- Job: the pressure wall of an underwater electronics housing. The crew must be able to see damp inside it.
- Ends: a flange plugs into each end. Its spigot is 103.0 mm in diameter and 18 long, with two O-rings of 3.5 cord in grooves of 97.6 root diameter. Measured from the flange's shoulder, the grooves lie at 3 to 7.8 and 10 to 14.8 mm.
- The two shoulders stand 292.5 mm apart and bear on the tube's ends.
- Outside: it slides lengthwise through a frame bored 115.1 mm, and under two saddles of 57.15 mm radius that rest on its upper half.
- Inside: it is drawn over an equipment tray 99.6 mm in diameter.
- Load: 1 MPa from outside, for hours at a time, in lake water at 4 to 20 °C.
- 30 a year.

The tube must be clear, hold 1 MPa and seal on two rings at each end. I take stock cast acrylic tube, 114.3 outside and 101.6 bore, which fits the saddles and passes the frame with 0.4 mm a side and the tray with 1.0.

A cast bore is not true enough for O-rings, so the lathe bores a seat of 103.2 at each end. That squeezes the 3.5 cord to 2.8, or 20%. The seat is 20 mm deep, so the 18 mm spigot never bottoms, and it runs out over 2 mm instead of ending in a sharp step. The mouth opens to 104.8 over 2 mm. A free ring measures 104.6, so it enters without being cut.

The seat leaves the thinnest wall, 5.55 mm, where the hoop stress at the bore is 2 x 57.15² / (57.15² - 51.6²) = 10.8 MPa. With a 3 GPa modulus, buckling comes near 2.4 MPa. Creep lowers that, so the tube gets a pressure test.

CAD program (CadQuery, mm):

```python
"""Main tube."""

import cadquery as cq

EDGE = 0.3
SEAT_L, SEAT_LEAD, SEAT_RUN_OUT = 20, (0.8, 2), 2  # the seats are bored 0.8 a side into the cast tube, which cleans up its scatter
MAIN = dict(od=114.3, bore=101.6, seat=103.2, length=292.5)

outer, bore, land, length = MAIN["od"] / 2, MAIN["bore"] / 2, MAIN["seat"] / 2, MAIN["length"]
end = [(bore, SEAT_L + SEAT_RUN_OUT), (land, SEAT_L), (land, SEAT_LEAD[1]), (land + SEAT_LEAD[0], 0), (outer - EDGE, 0), (outer, EDGE)]

result = (
    cq.Workplane("XZ")
    .polyline([*end, *((r, length - z) for r, z in reversed(end))])
    .close()
    .revolve(360, (0, 0, 0), (0, 1, 0))
)
```
